Requirements for the foot of an upright cable tube in a vacuum robot:

- The tube is 16 mm outside, 14 mm inside and 500 mm long. It stands still while a shaft with a 20 mm bore turns round it. A bush steadies it about 470 mm above the foot.
- The foot sits in a lid's recess, 84 mm across. The recess floor is the datum. It is a ledge from 64 to 84 mm diameter with three M3 threads on a 74 mm circle, at 60°, 180° and 300°.
- Below the ledge is a chamber 64 mm across. Cables enter the tube from there, and it must be pumped out past the foot.
- Above, a turning spindle ends 6 mm over the ledge. Its bore is 36 mm.
- Load: cable weight and twist only.
- 200 a year.

Everything here is round and shares one axis, so the foot is turned from aluminium bar. An 83.9 mm flange centres it in the recess. The flange is 4 mm thick, leaving 2 mm under the spindle, and its three M3 screws are countersunk to keep that gap.

A slender tube needs a long socket. The 24 mm hub rises 30 mm above the ledge, into the spindle's bore with 6 mm clear all round, and extends 8 mm below the flange. That gives a socket 36 mm deep and 16.1 mm wide for bonding the tube. With 0.1 mm of play, an unbonded tube could wander 0.1 × 470/36 = 1.3 mm at the bush, inside the shaft's 2 mm gap.

A 2 mm ledge with a 14 mm bore stops the tube and leaves the cable way smooth.

Three 9.5 mm holes through the flange open the chamber below to the pump. They stand between hub and screws, over the lid's 64 mm bore.

The part in CadQuery (millimetres):

```python
"""Tube foot."""

import cadquery as cq

PILOT_FIT = 0.1
LEAD_IN = 0.5
CLEARANCE = {3: 3.4, 4: 4.5, 5: 5.5, 6: 6.6, 8: 9}
COUNTERBORE = {3: 6.5, 4: 8, 5: 9.5, 6: 11}

FLANGE_BORE = 84
GUIDE_TUBE, TUBE_FOOT_T = (14, 16, 500), 4  # it shields the wrist cables from the turning shaft
TUBE_HUB, TUBE_HUB_TOP = (24, 8), 30  # its socket is 36 long

TUBE_SEAT = 2 - TUBE_HUB[1]

flange = (
    cq.Workplane("XY")
    .circle((FLANGE_BORE - PILOT_FIT) / 2)
    .extrude(TUBE_FOOT_T)
    .faces("<Z").edges().chamfer(LEAD_IN)
    .faces(">Z").edges().chamfer(0.3)
)
hub = (
    cq.Workplane("XY", origin=(0, 0, -TUBE_HUB[1]))
    .circle(TUBE_HUB[0] / 2)
    .extrude(TUBE_HUB[1] + TUBE_HUB_TOP)
)

foot_top = cq.Workplane("XY", origin=(0, 0, TUBE_FOOT_T))
hub_top = cq.Workplane("XY", origin=(0, 0, TUBE_HUB_TOP))

foot = (
    flange.union(hub)
    .copyWorkplane(hub_top)
    .cboreHole(GUIDE_TUBE[0], GUIDE_TUBE[1] + PILOT_FIT, TUBE_HUB_TOP - TUBE_SEAT)
    .faces("<Z or >Z").edges().chamfer(LEAD_IN)
)

foot = (
    foot.copyWorkplane(foot_top)
    .polarArray(74 / 2, 60, 360, 3)
    .cskHole(CLEARANCE[3], 2.24 * 3, 90)  # ISO 10642
)

foot = (
    foot.copyWorkplane(foot_top)
    .polarArray(TUBE_HUB[0], 0, 360, 3)  # the lid is pumped out through them
    .hole(COUNTERBORE[5])
)

result = foot
```
